Design the outer edge member of a boat's solar deck. It supports the rim of a 1.52 mm aluminium plate that is glued on top, and it closes the ends of four cross bars, 38.1 mm square, welded on at 210, 1,090, 1,970 and 2,850 mm from the deck's after edge. A fifth bar of the same size meets its front end, where the deck's edge is cut back at 35.8° from square. Someone alongside may lean on it anywhere with 500 N. It gets spray and sun all year, and the yearly need is two.

The lean decides the section. Halfway between bars 880 mm apart, 500 N gives at most 110 N m. A 38.1 mm square tube with a 1.6 mm wall has, with its rounded corners, a section modulus of about 2,610 mm³, so it sees 42 MPa. That leaves room for the softening that welds cause in 6061-T6. On the 210 mm overhang at the after end the moment is about the same.

The tube is as high as the cross bars, so all the tops lie level and the plate gets a flat glue face. A thicker wall would only add weight at the deck's outermost edge.

It is sawn from stock tube, 2,912 mm long on its axis. The after end is square. The front end is mitred at 35.8°, so that it follows the deck's slanted edge beside the front bar. There are no holes: everything is welded or glued to it.

The model, in CadQuery:

```python
"""Edge rail."""

import cadquery as cq

HOUSE_SWEEP = 0.72
POD_OUT = 1000
BAR = 38.1
BAR_WALL = 1.6
BAY = 880
BAYS_X0 = 7060
SOLAR_AFT = 6850
BARS_X = [BAYS_X0 + k * BAY for k in range(4)]


def solar_front(y):
    """The slanted front edge of the solar deck."""
    return BARS_X[-1] + BAR + 10 + (y + POD_OUT) * HOUSE_SWEEP


EDGE_Y = -POD_OUT + BAR / 2
length = solar_front(EDGE_Y) - SOLAR_AFT
inside = BAR - 2 * BAR_WALL

bar = cq.Workplane("YZ").rect(BAR, BAR).extrude(length + BAR).edges("|X").fillet(2 * BAR_WALL)
hollow = cq.Workplane("YZ").rect(inside, inside).extrude(length + BAR).edges("|X").fillet(BAR_WALL)

# Mitre of the front end
mitre = (
    cq.Workplane("XY")
    .polyline([
        (length - BAR * HOUSE_SWEEP, -BAR),
        (length + 2 * BAR, -BAR),
        (length + 2 * BAR, BAR),
        (length + BAR * HOUSE_SWEEP, BAR),
    ])
    .close()
    .extrude(BAR, both=True)
)

result = bar.cut(hollow).cut(mitre)
```
